An amplifier for eye electrodes hangs behind a chair's backrest in a folded and painted steel tray. The tray needs its cover; 20 a year. Datum: middle of the tray's underside.

- The tray's long sides stand at ±44.48 and are 46 high. Each has two M3 nuts, 38 up and 42 either side of the middle.
- Its end walls carry the sockets. They are 165 apart over the outside, 88.56 wide and 70.3 high, with their top corners rounded to 2.
- Nothing inside is higher than the end walls.

The signals are microvolts, so the cover has to screen as well as protect. It comes off for service with the tray still mounted and the plugs in place. Staff knock against it and wipe it with disinfectant.

Because the tray already has both ends, the cover only needs a top and two sides: a U with two bends and no corners to close. It lifts straight off without touching the plugs.

It is laser cut from 1.52 mm DC01 and folded, which needs no tooling of its own at 20 a year. Steel screens the amplifier and stands up to knocks. It is powder coated. Coated all over, it may hang insulated from the tray, and then it screens poorly. The powder therefore leaves a bare seat, 6.5 mm across, round each screw hole on the outside, so that the 5.7 mm screw heads join the cover to the tray through its nuts. A rim of each seat shows round the head, where disinfectant would rust plain steel, so the cover is also zinc plated before it is coated; the seats are kept free of powder, not of zinc.

Outside it is 92.6 wide, 165 long and 72 high, so the inner faces stand 0.3 off the tray's sides and the top just clears the end walls. The legs come down to 24 above the datum and overlap the tray's sides by 22 mm, which leaves no straight gap along them. Four 3.4 mm holes meet the tray's nuts. The inside bend radius equals the sheet thickness.

The legs are 89.56 apart inside, 0.6 more than the tray's own width. Coats of about 0.08 on both faces at each side take up 0.3, so a cover folded to the tray's width would jam and scrape. The screws draw the legs in.

CAD program (CadQuery, mm):

```python
"""Amplifier lid. Zinc plated, then powder coated but for a bare seat, 6.5 across, round each screw hole on the outside."""

import cadquery as cq

CLEAR = {3: 3.4, 4: 4.5, 5: 5.5, 6: 6.6, 8: 9, 10: 11}
AMP_SIZE = (92, 165, 72)
AMP_T = 1.52
AMP_SEAM = 24
AMP_LID_SCREW = (42, 38)
AMP_LID_PLAY = 0.3  # at each side, for the coats on lid and tray
SIDES = (-1, 1)

w, length, h = AMP_SIZE
w += 2 * AMP_LID_PLAY

inside = (
    cq.Workplane("XY", origin=(0, 0, AMP_SEAM))
    .box(w - 2 * AMP_T, length, h - AMP_SEAM - AMP_T, centered=(True, True, False))
    .edges("|Y and >Z")
    .fillet(AMP_T)
)
holes = (
    cq.Workplane("YZ")
    .pushPoints([(b * AMP_LID_SCREW[0], AMP_LID_SCREW[1]) for b in SIDES])
    .circle(CLEAR[3] / 2)
    .extrude(w, both=True)
)
lid = (
    cq.Workplane("XY", origin=(0, 0, AMP_SEAM))
    .box(w, length, h - AMP_SEAM, centered=(True, True, False))
    .edges("|Y and >Z")
    .fillet(2 * AMP_T)
    .cut(inside)
    .cut(holes)
)

result = lid
```
